The open back of an outdoor electrics box has gasket flanges along its top and bottom only, and this part continues the sealing face up each end, 1,200 a year. Measured along the sealing face, the gap between the two 2 mm flanges is 179.8 mm; the part joins a flat end wall, must lie level with both flanges, and backs a foam strip squeezed from 3 to 2 mm under a cover whose edge stops 0.5 mm short of that wall. An 80 mm square fan on the same wall is shifted 12 mm inward before it is drawn out past the part.

Folding a flange on the end wall would need a bend that meets two others at the corners. A separate flat strip, welded to the wall, keeps the end wall flat and fills the gap with two simple butt ends.

I cut it from 2 mm DC01, the same thickness as the flanges, so front and back faces both line up. Its length is 179.4 mm, which leaves 0.2 mm at each end for fitting before welding.

The width is a balance. The foam wants as broad a seat as it can get, but the fan has to come out past the strip after moving 12 mm. At 10 mm wide the strip leaves the fan 2 mm and gives the foam 9.5 mm under the cover. There are no holes in it. The edges are tumbled after laser cutting, so they do not cut the foam, and it is coated with the box.

The part in build123d (millimetres):

```python
"""End lip."""

import math
from functools import cache
from build123d import *

THIN = 2
BOX_TOP = 471
BOX_BOTTOM = 248
BOX_LEAN = 5.5
BOX_LIP = 22
BOX_H = BOX_TOP - BOX_BOTTOM
END_LIP_W = 10
UP = (Align.CENTER, Align.CENTER, Align.MIN)
END_LIP_L = (BOX_H - 2 * BOX_LIP) / math.cos(math.radians(BOX_LEAN))


@cache
def make_end_lip():
    with BuildPart() as lip:
        Box(END_LIP_W, END_LIP_L - 0.4, THIN, align=UP)
    return lip.part


result = make_end_lip()
```
